Forty times a year we need the panel that holds all the controls of a training rig. It drops into a window of 154 x 1,150 mm in a sloping console. Measure from the window's centre.

A ledge below reaches 11 mm in from each edge. It has M3 threads 6.5 mm in from both long edges, at -565, 0 and 565 mm along.

To be fitted: sixteen round devices and one stop button, all for 22.3 mm holes, with bezels 29 mm across and a stop head of 40; a breaker in an opening 82 across by 74 along, its frame 102 square, with M4 screws 88 apart along the panel; a snap-in lamp, 27 x 11, its frame 17 mm along the panel; and a programming socket, 22 x 40, its frame 72 long, with M4 screws 58 apart. The breaker carries 380 V, so the panel must be earthed: an M6 stud is welded to its underside, 41 mm above the window's middle and at 330 mm along.

A student may hit the stop button with 100 N. Oily hands, indoors.

Everything stands in one line, 12 mm below the window's middle. The sixteen round devices are 48 mm apart, which leaves 19 mm between bezels, enough for a finger to press just one. The stop button ends the row at 375 mm. The socket follows at 512, so 81 mm stay free beside the stop head. Breaker and lamp take the other end, at -488 and -425 mm.

The plate is 151 x 1,147 mm, 1.5 mm clear of the window all round. I choose 2 mm aluminium 5052: many openings leave many bare edges, and these do not rust. Between the ledges it spans 132 mm. A 100 N blow bends it by about 0.6 mm, reckoned without the holes. All openings are cut by laser in one setting, so their spacing needs no marking out. Six 3.4 mm holes take the M3 screws. The earth stud, of aluminium too, is welded on after the cutting and is not in the program; its 14 mm flange stays clear of all openings and of the ledge.

The part in CadQuery (millimetres):

```python
"""Faceplate. x runs down the slope from the console's upper back edge, so the window's centre lies at x = 113, y = 0; the underside is z = 0."""

import cadquery as cq

SIDES = (-1, 1)
CLEAR = {3: 3.4, 4: 4.5, 5: 5.5, 6: 6.6, 8: 9.0, 10: 11.0, 12: 13.5}  # ISO 273 medium
WINDOW_X, WINDOW_W, WINDOW_L, FACE_GAP, FACE_T = 113, 154, 1150, 1.5, 2
FACE_SCREWS = [(WINDOW_X + a * (WINDOW_W / 2 - 6.5), y) for a in SIDES for y in (-565, 0, 565)]
ROW_X, ROW_START, ROW_PITCH, BUTTON_HOLE = 125, -395, 48, 22.3  # IEC 60947-5-1, 22 mm
ROW = ["Lamp lens", "Selector knob", "Green cap", "Red cap"] + 4 * ["Green cap", "Green cap", "Red cap"]
ROW_YS, STOP_Y = [ROW_START + k * ROW_PITCH for k in range(len(ROW))], 375
BREAKER_Y, BREAKER_CUT, BREAKER_SCREW_PITCH = -488, (82, 74), 88
PILOT_Y = -425
PILOT_CUT = (27, 11)
PORT_Y, PORT_CUT, PORT_SCREW_PITCH = 512, (22, 40), 58


def rounded_plate(x, y, size, r):
    """A plate of the faceplate's thickness, centred on (x, y), with rounded corners."""
    return cq.Workplane("XY").center(x, y).rect(*size).extrude(FACE_T).edges("|Z").fillet(r)


BREAKER_SCREWS = [(ROW_X, BREAKER_Y + s * BREAKER_SCREW_PITCH / 2) for s in SIDES]
PORT_SCREWS = [(ROW_X, PORT_Y + s * PORT_SCREW_PITCH / 2) for s in SIDES]

result = (
    rounded_plate(WINDOW_X, 0, (WINDOW_W - 2 * FACE_GAP, WINDOW_L - 2 * FACE_GAP), 1.5)
    .faces(">Z")
    .workplane(origin=(0, 0, FACE_T))
    .pushPoints(FACE_SCREWS)
    .hole(CLEAR[3])
    .pushPoints([(ROW_X, y) for y in ROW_YS + [STOP_Y]])
    .hole(BUTTON_HOLE)
    .pushPoints(BREAKER_SCREWS + PORT_SCREWS)
    .hole(CLEAR[4])
)
for y, cut in ((BREAKER_Y, BREAKER_CUT), (PILOT_Y, PILOT_CUT), (PORT_Y, PORT_CUT)):
    result = result.cut(rounded_plate(ROW_X, y, cut, 1))
```
